Fixed housing of a guided air cylinder. Datum: cylinder axis at the front face; x rearward, y across, z up.

- 25 mm piston; 10 bar, proof 15 bar.
- Covers 25.94 mm across, outer faces at x 3 and 84.5, flanges 6 and 4.5 mm long ending in 30° cones to the bore. DIN 472 26 x 1.2 rings hold them.
- Sleeves 18.05 x 30 mm at y ±32, flush in front; 16 mm rods run behind them to x 85.5, or 87 when the stop gives.
- G1/8 ports on top and one side. Chambers stay open at x 9 to 16.5 and 77 to 80.
- A 4 mm ball, pressed in from the rear to 0.25 mm below the face, shuts the lengthwise air drilling.
- Host: M5 from above or M6 from below at x 17 and 61, y ±17; rear M6 on 82 x 30; M5 bolts along underside lines 50 apart; 4 mm dowels 34 apart, at underside x 39 and rear z 0.
- Holds 4 mm round switches.
- Rear may be covered.
- Within 105 x 50 mm; 20,000 a year.

Grooves for switches and M5 bolts must run the full length, so I extrude the section in 6063-T6, saw it to 87.5 mm and machine the rest. It is 93 x 42 mm.

The thinnest wall around the 25 mm bore is 1.8 mm, beside the mounting holes. At proof pressure it sees about 1.5 × 12.5 / 1.8 = 10 MPa. Hard anodising gives the burnished bore a wearing surface.

The guide bores are 17 mm behind the sleeves, clear of the rods, and shallow rear notches vent them. The top ports' floors lie 10.6 mm down, the front one 1.4 mm above its sleeve seat. Feeds of 3 mm slant at 45° over the guide bore into the open part of each chamber.

The rear side port sits at x 62.5 to miss the rear M6 thread; a cross drilling and a lengthwise one join it to the top port. Lead-ins at the mouth and behind each ring groove protect the cover gaskets.

The model, in CadQuery:

```python
"""Body. Pressure tube, bearing housing and mounting block in one. The origin is on the axis, in the front face."""

from math import cos, radians, sin, sqrt, tan
import cadquery as cq

BORE = 25
BODY_L, BODY_W, BODY_H = 87.5, 93, 42
GUIDE_PITCH = 64
GUIDE_YS = (-GUIDE_PITCH / 2, GUIDE_PITCH / 2)
M6 = (6, 1, 5)
G18 = (9.728, 0.907, 8.8)  # G1/8, ISO 228-1
DRILL_POINT = 140
TAP_LEAD, TAP_ROOM = 2, 1.5  # in pitches: unfinished thread at a tap's tip, and drilled hole beyond it
LEAD_ANGLE = 30  # lead-ins for seals, from the axis
CHAMFER = 0.3
WALL_LEAN = 30
CORNER_R, RIB_R, EDGE_R, ROOT_R = 1.2, 0.8, 0.5, 0.3
FOOT_BEVEL, FOOT_H, FOOT_SHOULDER = 1.8, 8.5, 4
BOSS_R = 14  # round each guide bore
FLAT_DOWN_TO = 5.5
RECESS_DEPTH, RECESS_FLOOR = 2, (-22, 17)
CHANNEL_DEPTH, CHANNEL_FLOOR = 6, (26, 35.5)
UNDER_RECESS_FLOOR = (-9.5, 9.5)
SWITCH_PITCH, SWITCH_MOUTH, SWITCH_LIP_R = 11, 3.5, 0.7
SWITCH_D, SWITCH_SINK = 4.3, 2.5  # for 4 mm round cylinder switches
T_PITCH, T_NECK, T_LIP, T_POCKET, T_POCKET_H = 50, 5.4, 3, 8.4, 4.5  # T-slots for M5 bolts
GUIDE_BORE = 17  # as extruded, clear of the rod
MOUNT_XS, MOUNT_PITCH = (17, 61), 34
MOUNT_D, MOUNT_CBORE, MOUNT_CBORE_DEPTH = 5.4, 9.5, 5.5  # for M5 socket screws, ISO 4762
MOUNT_THREAD = 12  # full M6 thread from the underside, cut in the M5 screws' holes so that either can be used; for 5 N m
MOUNT_TAPPED = MOUNT_THREAD + TAP_LEAD * M6[1]
REAR_PATTERN, REAR_THREAD, REAR_DRILLED = (82, 30), 15, 16.6  # M6
DOWEL_D, DOWEL_PITCH, DOWEL_SLOT_L = 4, 34, 4.5  # a hole and a slot for 4 mm dowels, ISO 2338
DOWEL_DEPTH, DOWEL_DRILL, DOWEL_DRILLED, DOWEL_SLOT_DEPTH = 6, 3.8, 6.6, 3  # in the body
UNDER_DOWEL_X = sum(MOUNT_XS) / 2
VENT_R, VENT_DEPTH = 4, 0.7  # lets the guide bores breathe when the rear face is bolted down
TOP_PORT_XS, TOP_PORT_Y = (11.5, 77.5), -30
SIDE_PORT_XS, SIDE_PORT_Z = (TOP_PORT_XS[0], 62.5), 13.5
PORT_SINK = 11
PORT_THREAD = 7.4  # full thread in all four ports, G1/8 to ISO 16030
PORT_TAPPED = round(PORT_THREAD + TAP_LEAD * G18[1], 1)
PORT_DRILLED = round(PORT_TAPPED + TAP_ROOM * G18[1], 1)  # to a flat floor, which clears the guide bore
FEED_D, FEED_DOWN = 3, 7.5
FEED_ANGLE, FEED_L = 45, 20.5
LINK_D = 2.5  # joins each side port to its top port
CROSS_LINK_L = BODY_W / 2 + TOP_PORT_Y
LONG_LINK_L = BODY_L - SIDE_PORT_XS[1] + LINK_D / 2
BALL_SEAT_D, BALL_SEAT_L, BALL_DRILL, BALL_DRILLED = 3.94, 3.1, 3.8, 3.6  # reamed 0.06 tight
SEAT_D = 26
COVER_END_PLAY = 0.2
RING_T, RING_GROOVE_D, RING_GROOVE_W, RING_MARGIN = 1.2, 27.2, 1.3, 1.8  # DIN 472, 26 x 1.2
COVER_FACE = RING_MARGIN + RING_T
STEP_L = (SEAT_D - BORE) / 2 / tan(radians(LEAD_ANGLE))  # the cone between seat and bore
MOUTH_LEAD = 0.4  # for the gaskets: at the mouth, and again behind the ring groove, on the flank that carries no load
COLLAR_FLANGE_L = 6
HEAD_L = 4.5
FRONT_SEAT_L = COVER_FACE + COLLAR_FLANGE_L - STEP_L + COVER_END_PLAY
REAR_SEAT_L = COVER_FACE + HEAD_L - STEP_L + COVER_END_PLAY
SLEEVE_D = 18
SLEEVE_L = 30


def lead(step):
    """Length of a seal's lead-in that rises by this step."""
    return step / tan(radians(LEAD_ANGLE))


def point_length(d):
    return d / 2 / tan(radians(DRILL_POINT / 2))


def on(body, plane, points):
    """The body with these points of a plane selected."""
    return body.copyWorkplane(cq.Workplane(plane)).pushPoints(points)


def drilled(body, plane, points, d, depth):
    """Blind holes with their drill points."""
    drill = (
        cq.Workplane("XZ")
        .polyline([(0, 0), (d / 2, 0), (d / 2, -depth), (0, -depth - point_length(d))])
        .close()
        .revolve(360, (0, 0), (0, 1))
        .val()
    )
    return on(body, plane, points).cutEach(lambda loc: drill.moved(loc), True)


def sunk(body, plane, points, d, depth=None, sink=None):
    """Holes with a 90 degree chamfer at the mouth; without a depth they go through."""
    return on(body, plane, points).cskHole(d, sink or d + 2 * CHAMFER, 90, depth)


def tapped(body, plane, points, thread, depth, drill_depth, sink=None):
    """Blind tapped holes."""
    body = drilled(body, plane, points, thread[2], drill_depth)
    return sunk(body, plane, points, thread[0], depth, sink)


def port(body, plane, points):
    """G1/8 ports with a flat floor."""
    body = on(body, plane, points).hole(G18[2], PORT_DRILLED)
    return sunk(body, plane, points, G18[0], PORT_TAPPED, PORT_SINK)


def corners(body, points):
    """The body's lengthwise edges at these (y, z) points."""
    return body.newObject(
        [body.edges(cq.selectors.NearestToPointSelector((BODY_L / 2, y, z))).val() for y, z in points]
    )


def trough(floor, depth, side):
    """Corners of a lengthwise trough with leaning walls in the top (side 1) or the underside (side -1)."""
    run, face = depth * tan(radians(WALL_LEAN)), side * BODY_H / 2
    return [(floor[0] - run, face), (floor[0], face - side * depth), (floor[1], face - side * depth), (floor[1] + run, face)]


def body_profile():
    """The extrusion without its three bores, drawn as (y, z) about the axis."""
    side, top = BODY_W / 2, BODY_H / 2
    foot_z = FOOT_H - top
    neck_z = foot_z + FOOT_SHOULDER * tan(radians(WALL_LEAN))
    boss_low = (GUIDE_YS[1] + sqrt(BOSS_R**2 - neck_z**2), neck_z)
    boss_high = (GUIDE_YS[1] + sqrt(BOSS_R**2 - FLAT_DOWN_TO**2), FLAT_DOWN_TO)
    recess, channel = trough(RECESS_FLOOR, RECESS_DEPTH, 1), trough(CHANNEL_FLOOR, CHANNEL_DEPTH, 1)
    under = trough(UNDER_RECESS_FLOOR, RECESS_DEPTH, -1)
    floor_z = top - RECESS_DEPTH
    both = lambda *points: [(s * y, z) for y, z in points for s in (-1, 1)]
    profile = (
        cq.Workplane("YZ")
        .moveTo(0, -top)
        .lineTo(side - FOOT_BEVEL, -top)
        .lineTo(side, FOOT_BEVEL - top)
        .lineTo(side, foot_z)
        .lineTo(side - FOOT_SHOULDER, neck_z)
        .lineTo(*boss_low)
        .threePointArc((GUIDE_YS[1] + BOSS_R, 0), boss_high)
        .lineTo(side, FLAT_DOWN_TO)
        .lineTo(side, top)
        .lineTo(0, top)
        .close()
        .extrude(BODY_L)
        .mirror("XZ", union=True)
    )
    for outline in (recess, channel, under):
        profile = profile.cut(cq.Workplane("YZ").polyline(outline).close().extrude(BODY_L))
    # Switch grooves, two in each broad face
    profile = profile.cut(
        cq.Workplane("YZ").rarray(SWITCH_PITCH, 2 * (floor_z - SWITCH_SINK), 2, 2).circle(SWITCH_D / 2).extrude(BODY_L)
    )
    profile = profile.cut(
        cq.Workplane("YZ").rarray(SWITCH_PITCH, 2 * floor_z, 2, 2).rect(SWITCH_MOUTH, 2 * SWITCH_SINK).extrude(BODY_L)
    )
    # T-slots
    profile = profile.cut(
        cq.Workplane("YZ").pushPoints(both((T_PITCH / 2, -top))).rect(T_NECK, 2 * T_LIP).extrude(BODY_L)
    )
    profile = profile.cut(
        cq.Workplane("YZ")
        .pushPoints(both((T_PITCH / 2, T_LIP + T_POCKET_H / 2 - top)))
        .rect(T_POCKET, T_POCKET_H)
        .extrude(BODY_L)
        .edges("|X")
        .fillet(EDGE_R)
    )
    # Die radii
    lips = [((SWITCH_PITCH + s * SWITCH_MOUTH) / 2, z) for s in (-1, 1) for z in (-floor_z, floor_z)]
    necks = [((T_PITCH + s * T_NECK) / 2, z) for s in (-1, 1) for z in (-top, T_LIP - top)]
    profile = corners(profile, both((side, top))).fillet(CORNER_R)
    profile = corners(profile, channel[1:]).fillet(RIB_R)
    profile = corners(profile, both(*lips)).fillet(SWITCH_LIP_R)
    profile = corners(
        profile, [channel[0], *recess, *under, *both(*necks, (side, foot_z), (side, FLAT_DOWN_TO))]
    ).fillet(EDGE_R)
    return corners(profile, both(boss_low, boss_high)).fillet(ROOT_R)


def cover_seat(length):
    """(Radius, depth) corners of a cover's seat: lead-in, ring groove, second lead-in, seat and the cone down to the bore."""
    r, groove_r, flank = SEAT_D / 2, RING_GROOVE_D / 2, RING_MARGIN + RING_GROOVE_W
    return [(0, 0), (r + MOUTH_LEAD, 0), (r, lead(MOUTH_LEAD)), (r, RING_MARGIN), (groove_r, RING_MARGIN), (groove_r, flank),
            (r + MOUTH_LEAD, flank), (r, flank + lead(MOUTH_LEAD)), (r, length), (BORE / 2, length + STEP_L), (0, length + STEP_L)]


def feed_passage(x):
    """Where the slanted passage leaves the wall of the top port at x, and the way it runs."""
    return (
        cq.Vector(x, TOP_PORT_Y + G18[2] / 2, BODY_H / 2 - FEED_DOWN),
        cq.Vector(0, cos(radians(FEED_ANGLE)), -sin(radians(FEED_ANGLE))),
    )


front = cq.Plane((0, 0, 0), (0, 1, 0), (-1, 0, 0))
rear = cq.Plane((BODY_L, 0, 0), (0, 1, 0), (1, 0, 0))
top = cq.Plane((0, 0, BODY_H / 2), (1, 0, 0), (0, 0, 1))
cbore_floor = cq.Plane((0, 0, BODY_H / 2 - MOUNT_CBORE_DEPTH), (1, 0, 0), (0, 0, 1))
under = cq.Plane((0, 0, -BODY_H / 2), (0, 1, 0), (0, 0, -1))
side = cq.Plane((0, -BODY_W / 2, 0), (1, 0, 0), (0, -1, 0))
mounts = [(x, s * MOUNT_PITCH / 2) for x in MOUNT_XS for s in (-1, 1)]
guides = [(y, 0) for y in GUIDE_YS]

body = body_profile()
# Cylinder bore with a cover seat at each end
body = on(body, front, [(0, 0)]).hole(BORE)
front_seat = [(depth, r) for r, depth in cover_seat(FRONT_SEAT_L)]
rear_seat = [(BODY_L - depth, r) for r, depth in cover_seat(REAR_SEAT_L)]
for seat in (front_seat, rear_seat):
    body = body.cut(cq.Workplane("XY").polyline(seat).close().revolve(360, (0, 0), (1, 0)))
# Guide bores, sleeve seats and vents
body = sunk(body, rear, guides, GUIDE_BORE)
body = sunk(body, front, guides, SLEEVE_D, SLEEVE_L)
for s in (-1, 1):
    vent = cq.Workplane("XZ", origin=(BODY_L + VENT_R - VENT_DEPTH, s * (GUIDE_YS[1] + BOSS_R), 0))
    body = body.cut(vent.circle(VENT_R).extrude(BOSS_R / 2, both=True))
# Mounting from the top and the underside
body = on(body, top, mounts).hole(MOUNT_CBORE, MOUNT_CBORE_DEPTH)
body = sunk(body, cbore_floor, mounts, MOUNT_D)
body = sunk(body, under, [(y, x) for x, y in mounts], M6[0], MOUNT_TAPPED)
# Mounting from the rear
rear_mounts = [(s * REAR_PATTERN[0] / 2, t * REAR_PATTERN[1] / 2) for s in (-1, 1) for t in (-1, 1)]
body = tapped(body, rear, rear_mounts, M6, REAR_THREAD, REAR_DRILLED)
# Dowel holes and slots
for face, at in ((rear, 0), (under, UNDER_DOWEL_X)):
    dowel = [(DOWEL_PITCH / 2, at)]
    body = drilled(body, face, dowel, DOWEL_DRILL, DOWEL_DRILLED)
    body = sunk(body, face, dowel, DOWEL_D, DOWEL_DEPTH)
    body = on(body, face, [(-DOWEL_PITCH / 2, at)]).slot2D(DOWEL_SLOT_L, DOWEL_D).cutBlind(-DOWEL_SLOT_DEPTH)
# Ports
side_ports = [(x, SIDE_PORT_Z) for x in SIDE_PORT_XS]
body = port(body, top, [(x, TOP_PORT_Y) for x in TOP_PORT_XS])
body = port(body, side, side_ports)
body = drilled(body, side, side_ports, LINK_D, CROSS_LINK_L)
# Air passages
link = [(TOP_PORT_Y, SIDE_PORT_Z)]
body = drilled(body, rear, link, LINK_D, LONG_LINK_L)
body = drilled(body, rear, link, BALL_DRILL, BALL_DRILLED)
body = sunk(body, rear, link, BALL_SEAT_D, BALL_SEAT_L)
for start, way in map(feed_passage, TOP_PORT_XS):
    feed = cq.Plane(start - way * FEED_D, (1, 0, 0), way * -1)
    body = drilled(body, feed, [(0, 0)], FEED_D, FEED_L + FEED_D)

result = body
```
